Toe, shin and hip pivot meet in this front half of a toy robot's left leg, 100,000 a year. With the datum on the hip axis at the robot's mid-plane (x outward, z up), the leg turns in a 14.3 mm hole, chamfered 0.4 mm at both edges, through a wall from x = 7.8 to 9.8, with room for 18.8 mm behind it down to x = 4.7; a click wheel with a 6.2 mm square socket, 2.8 deep, seats at x = 4.9. The pelvis rim overhangs the thigh from z = 14.8 up, and the leg swings 92.5° each way under it. The rear half joins on the plane of the axis, with 2.6 mm tapping screws from behind at (22, -8.4), (11, -37.5) and (41, -37.5), where its posts seat on this half's bosses at y = 1.2, -10 and -10 (the front is -y); the floor is at z = -45, and the other boot needs everything below x = 0. The robot, about 200 mm tall, stands on a 10° slope, and 70 N may push the sole sideways.

A sideways push gives 70 × 45 = 3,150 N·mm at the hip, so the pivot fills its hole: 14 mm across with an 8 mm bore. As a whole tube that is 13 MPa, but it is split at the seam, so the real stress is higher and must be tested. An 18.4 mm flange, 2.6 thick, keeps the leg in. The stub's root is rounded by 0.5 mm, and two webs carry its wall across the thigh.

This half has the whole square for the wheel, so the press fit does not depend on the seam. The square stands on its corner, which lets it draw from the mould.

The toe reaches 37 mm forward to keep a tall body from tipping. The sole has 0.55° of draft, so the robot can rock slightly.

It is ABS, injection moulded with 1.8 mm walls. The thigh's screw boss stands 1.2 mm past the seam. It and the two boot bosses sit 1.2 mm deep in the rear half's posts, and together they locate the halves.

The part in build123d (millimetres):

```python
"""Left leg front."""

import math
from functools import cache
from itertools import accumulate
from build123d import *

FRONT = -1
CUT, KEEP = Mode.SUBTRACT, Mode.INTERSECT
HIP_Z = 45
LIMB_WALL = 1.8
RIB = 1.2
RIB_DRAFT = 0.6
PLAY = 0.2
PILOT_D = 2.05
CLEAR_D = 2.9
BOSS_D = 5.2
WELL_D = 5.5
WELL_FLOOR = 1.8
POST_D, BOSS_SEAT = WELL_D + 2 * RIB, 1.2  # a well's outside, and how deep a limb's boss sits in it to locate the halves
STUB_L = 2.6
SQUARE = 6.2
SQUARE_L = 2.8
HIP_STUB_D, HIP_BORE_D, HIP_FLANGE_D, HIP_FLANGE_T, HIP_ROOT_R = 14, 8, 18.4, 2.6, 0.5  # the leg's own flange takes a pull or a wrench; its wheel only clicks
HIP_X = 10.1
THIGH = [(-33, 10.3, 35.4, 13.6), (-12, 10.2, 33.8, 13.2), (0, 10.1, 32.4, 12.3), (5, 10.1, 30.8, 11.1), (8.5, 10.2, 28.6, 8.7), (11, 10.7, 25.6, 5.1), (12, 12.4, 22, 1.2)]
BOOT = [(-45.4, 5, 47, 33.6), (-44.2, 2.5, 49.7, 36.2), (-42, 1.4, 50.8, 37.2), (-38, 1.5, 50.4, 36.2), (-32, 3.2, 47.6, 32), (-27.6, 6.4, 43, 25.8), (-24.8, 9.6, 37.6, 18.4), (-23.2, 14, 31, 9.4)]
HEEL = [20.6, 21.8, 22, 20.6, 17.4, 14.6, 12, 7]  # depth behind the seam at the boot's rows
LEG_RINGS = [(-15.2, 13, 9.9, 35.3, 14.3), (-20.8, 6, 9.9, 35.7, 14.5)]  # z, slant, x0, x1, depth
BOOT_LINES, SOLE_LINE_Z, LINE_W, LINE_DEPTH = (5, 46.4), -41, 0.5, 0.4
BOOT_RIVETS, BOOT_RIVET_Z = (14, 25.4, 37), -36.8
LEG_SCREWS = [(22, -8.4, BOSS_SEAT), (11, -37.5, -10), (41, -37.5, -10)]  # x, z, and y of the boss's face; driven from behind
THIGH_WEBS = (5.4, -5.4)  # they carry the stub's wall across to the outside of the thigh
FULL = [(0, 0), (0.008, 0.85), (0.14, 1.15), (0.86, 1.15), (0.992, 0.85), (1, 0)]
FLAT_INSIDE = [(0, 0), (0.006, 0.7), (0.01, 1.15), (0.012, 1.15), (0.4, 1.2), (0.9, 1.1), (0.992, 0.5), (1, 0)]


def pull(sketch, y0, y1, taper=RIB_DRAFT, mode=Mode.ADD):
    """Extrudes a sketch of x and z from y0 to y1, narrowing by the draft."""
    for face in sketch.faces():
        face = Plane.XZ.offset(-y0) * face
        extrude(face if face.normal_at().Y * (y1 - y0) > 0 else -face, abs(y1 - y0), taper=taper, mode=mode)


def oblong(x0, x1, z0, z1, r=0.0):
    with BuildSketch() as sketch, Locations(((x0 + x1) / 2, (z0 + z1) / 2)):
        RectangleRounded(abs(x1 - x0), abs(z1 - z0), r) if r else Rectangle(abs(x1 - x0), abs(z1 - z0))
    return sketch.sketch


def block(x0, x1, z0, z1, y0, y1, r=0.0, taper=RIB_DRAFT, mode=Mode.ADD):
    """A rib or pocket that has these sizes at y0, and narrows toward y1 (widens, with a negative taper)."""
    if taper < 0:
        grow = -abs(y1 - y0) * math.tan(math.radians(taper))
        (x0, x1), (z0, z1) = sorted((x0, x1)), sorted((z0, z1))
        x0, x1, z0, z1, y0, y1, r, taper = x0 - grow, x1 + grow, z0 - grow, z1 + grow, y1, y0, r and r + grow, -taper
    pull(oblong(x0, x1, z0, z1, r), y0, y1, taper, mode)


def cone(start, way, d, length, taper):
    plane, tip = Plane(start, z_dir=way), d / 2 - length * math.tan(math.radians(taper))
    return Solid.make_cone(d / 2, tip, length, plane) if taper else Solid.make_cylinder(d / 2, length, plane)


def peg(start, way, d, length, taper=0.0, mode=Mode.ADD):
    """A round post or hole that is d across at its start."""
    add(cone(start, way, d, length, taper), mode=mode)


def rods(places, d, y0, y1, taper=RIB_DRAFT, mode=Mode.ADD):
    """Round posts or holes along y at places (x, z), d across at y0."""
    add([cone((x, y0, z), (0, y1 - y0, 0), d, abs(y1 - y0), taper) for x, z in places], mode=mode)


def rod(x, z, d, y0, y1, taper=RIB_DRAFT, mode=Mode.ADD):
    rods([(x, z)], d, y0, y1, taper, mode)


def bumps(planes, d, h):
    """A rivet head on each plane; its foot is buried."""
    r = (d * d / 4 + h * h) / (2 * h)
    add([Solid.make_sphere(r, plane.offset(h - r), angle1=0) for plane in planes])


def half_space(side, mode=KEEP):
    with Locations((0, side * 100, 0)):
        Box(400, 200, 400, mode=mode)


def even(rows, count):
    """Rows at even steps, on curves that pass through the given ones and never overshoot them."""
    steps = [math.hypot(b[0] - a[0], max(abs(v - u) for u, v in zip(a[1:], b[1:]))) for a, b in zip(rows, rows[1:])]
    rates = [[(v - u) / h for u, v in zip(a, b)] for a, b, h in zip(rows, rows[1:], steps)]
    slopes = [rates[0], *([2 * p * q / (p + q) if p * q > 0 else 0 for p, q in zip(a, b)] for a, b in zip(rates, rates[1:])), rates[-1]]
    starts, out = [0, *accumulate(steps)], []
    for i in range(count):
        s = starts[-1] * i / (count - 1)
        k = max(j for j in range(len(steps)) if starts[j] <= s)
        t, h = (s - starts[k]) / steps[k], steps[k]
        out.append([(1 + 2 * t) * (1 - t) ** 2 * a + t * (1 - t) ** 2 * h * p + t * t * (3 - 2 * t) * b + t * t * (t - 1) * h * q
                    for a, b, p, q in zip(rows[k], rows[k + 1], slopes[k], slopes[k + 1])])
    return out


def shrunk(rows, wall):
    """The same rows, one wall smaller on every side."""
    z0, z1, x0, x1, deep = rows[0][0], rows[-1][0], min(r[1] for r in rows), max(r[2] for r in rows), max(r[3] for r in rows)
    inward = lambda v, lo, hi: lo + wall + (v - lo) * (1 - 2 * wall / (hi - lo))
    return [(inward(z, z0, z1), inward(a, x0, x1), inward(b, x0, x1), d * (1 - wall / deep)) for z, a, b, d in rows]


def stack(rows, outline, side, count, at=Plane.XY):
    """Half of a smooth body, lofted upward through rows of z, x0, x1 and depth."""
    unit = Edge.make_bezier(*outline)
    deepest, past, sections = max((unit @ (k / 50)).Y for k in range(51)), 0.3, []
    for z, x0, x1, depth in even(rows, count):
        points = [Vector(x0 + u * (x1 - x0), side * (v / deepest * (depth + past) - past), z) for u, v in outline]
        sections.append(at * Wire([Edge.make_bezier(*points), Edge.make_line(points[-1], points[0])]))
    with BuildPart() as half:
        add(Solid.make_loft(sections))
        half_space(side)
    return half.part


def pilots(places, top, floor):
    """Pilot holes for tapping screws, cored down to floor(x, z)."""
    add([cone((x, top, z), (0, floor(x, z) - top, 0), PILOT_D, abs(floor(x, z) - top), 0.5) for x, z in places], mode=CUT)


def wells(places, foot, draft=RIB_DRAFT):
    rods(places, WELL_D, foot + WELL_FLOOR, 27, -draft, CUT)
    rods(places, CLEAR_D, foot - 1, foot + WELL_FLOOR + 1, 0, CUT)


HIP_WHEEL_X = HIP_X - STUB_L - HIP_FLANGE_T


def square(x, turn=0):
    """What a click wheel sits on, pointing to -x from the face at x."""
    with BuildSketch(Plane.YZ.offset(x)) as section:
        RectangleRounded(SQUARE, SQUARE, 0.6, rotation=45 + turn)
    extrude(section.sketch, SQUARE_L, dir=(-1, 0, 0))


def hip_stub(side):
    """Half of a leg's journal and flange. The front half carries the whole square."""
    face, r, root = HIP_X - STUB_L, HIP_STUB_D / 2, HIP_ROOT_R
    with BuildPart() as part:
        peg((HIP_WHEEL_X - 1, 0, 0), (1, 0, 0), HIP_FLANGE_D, HIP_FLANGE_T + 2)
        block(HIP_WHEEL_X, face, -HIP_FLANGE_D, HIP_FLANGE_D, 0, side * HIP_FLANGE_D, mode=KEEP)
        with BuildSketch():
            add(oblong(face - 1, HIP_X + 1, 0, r + root))
            add(oblong(face, HIP_X, r, r + 3, root), mode=CUT)
        revolve(axis=Axis.X)
        if side == FRONT:
            peg((HIP_WHEEL_X, 0, 0), (1, 0, 0), HIP_STUB_D - 2, 1)
        half_space(side)
        if side == FRONT:
            square(HIP_WHEEL_X)
    return part.part


@cache
def boot(side, inset=0.0):
    rows = [(z, x0, x1, toe if side == FRONT else heel) for (z, x0, x1, toe), heel in zip(BOOT, HEEL)]
    with BuildPart() as part:
        add(stack(shrunk(rows, inset), FULL, side, 24))
        block(-10, 60, inset - HIP_Z, 0, 0, side * 45, taper=0.55, mode=KEEP)
    return part.part


def thigh(side, inset=0.0):
    return stack(shrunk([(THIGH[0][0] - 2 * inset, *THIGH[0][1:]), *THIGH[1:]], inset), FLAT_INSIDE, side, 24)


def leg_ring(side, z, slant, x0, x1, depth):
    w = (x1 - x0) / 2 / math.cos(math.radians(slant))
    rows = [(3.8 * math.sin(a), -w + 2.6 * (1 - math.cos(a)), w - 3.4 * (1 - math.cos(a)), depth - 3.4 * (1 - math.cos(a))) for a in map(math.radians, range(-75, 76, 25))]
    return stack(rows, FLAT_INSIDE, side, 9, Plane(Location(((x0 + x1) / 2, 0, z), (0, -slant, 0))))


@cache
def leg_body(side, inset):
    with BuildPart() as part:
        add(boot(side, inset))
        add(thigh(side, inset))
    return part.part


def boot_line(side, x, way):
    """A V-groove round one flank of the boot. One side lies along the pull and the other across it, so both its edges are blunt."""
    wall = Plane((x - way * LINE_W / 2, 0, 0), z_dir=Vector(way, 0, 0).rotate(Axis.Z, side * way * RIB_DRAFT))
    with BuildPart() as part:
        block(wall.origin.X, x + way * 2, SOLE_LINE_Z + 0.1, -15, 0, side * 40, taper=-RIB_DRAFT)
        extrude(section(boot(side, LINE_DEPTH - 0.05), wall, mode=Mode.PRIVATE), 5, dir=(1, 0, 0), both=True, mode=CUT)
    return part.part


@cache
def leg(side):
    """Half of the left leg, about the middle of the hips."""
    with BuildPart() as lines:
        block(-5, 60, SOLE_LINE_Z - LINE_W / 2, SOLE_LINE_Z + LINE_W / 2, -side, side * 40, taper=-RIB_DRAFT)
        add(boot(side, LINE_DEPTH), mode=CUT)
    with BuildPart() as room:
        add(leg_body(side, LIMB_WALL))
        for x, z, face in LEG_SCREWS:
            rod(x, z, *((BOSS_D, min(face, 0)) if side == FRONT else (POST_D, face - BOSS_SEAT)), side * 40, -RIB_DRAFT, CUT)
        for z in THIGH_WEBS:
            block(HIP_X, 40, z - 0.7, z + 0.7, 0, side * 20, taper=-RIB_DRAFT, mode=CUT)
    with BuildPart() as part:
        add(boot(side))
        add(lines.part, mode=CUT)
        for x, way in zip(BOOT_LINES, (-1, 1)):
            add(boot_line(side, x, way), mode=CUT)
        add(thigh(side))
        for ring in LEG_RINGS:
            add(leg_ring(side, *ring))
        add(room.part, mode=CUT)
        if side == FRONT:
            toe = [min(boot(side).find_intersection_points(Axis((x, -60, BOOT_RIVET_Z), (0, 1, 0))), key=lambda hit: hit[0].Y) for x in BOOT_RIVETS]
            bumps([Plane(point, z_dir=normal) for point, normal in toe], 3.8, 1)
        add(hip_stub(side))
        peg((HIP_X - STUB_L, 0, 0), (1, 0, 0), HIP_BORE_D, STUB_L + LIMB_WALL + 1, mode=CUT)
        for x, z, face in LEG_SCREWS:
            if side == FRONT:
                if face > 0:
                    rod(x, z, BOSS_D, 0, face, 0)
                wall = min(point.Y for point, _ in leg_body(side, LIMB_WALL).find_intersection_points(Axis((x, 0, z), (0, 1, 0))))
                pilots([(x, z)], face, lambda x, z: wall + 0.5)
            else:
                if face < 0:
                    rod(x, z, POST_D, face - BOSS_SEAT, 0, -RIB_DRAFT)
                wells([(x, z)], face)
                rod(x, z, BOSS_D + PLAY, face, face - BOSS_SEAT, -5, CUT)
    return part.part


result = leg(FRONT)
```
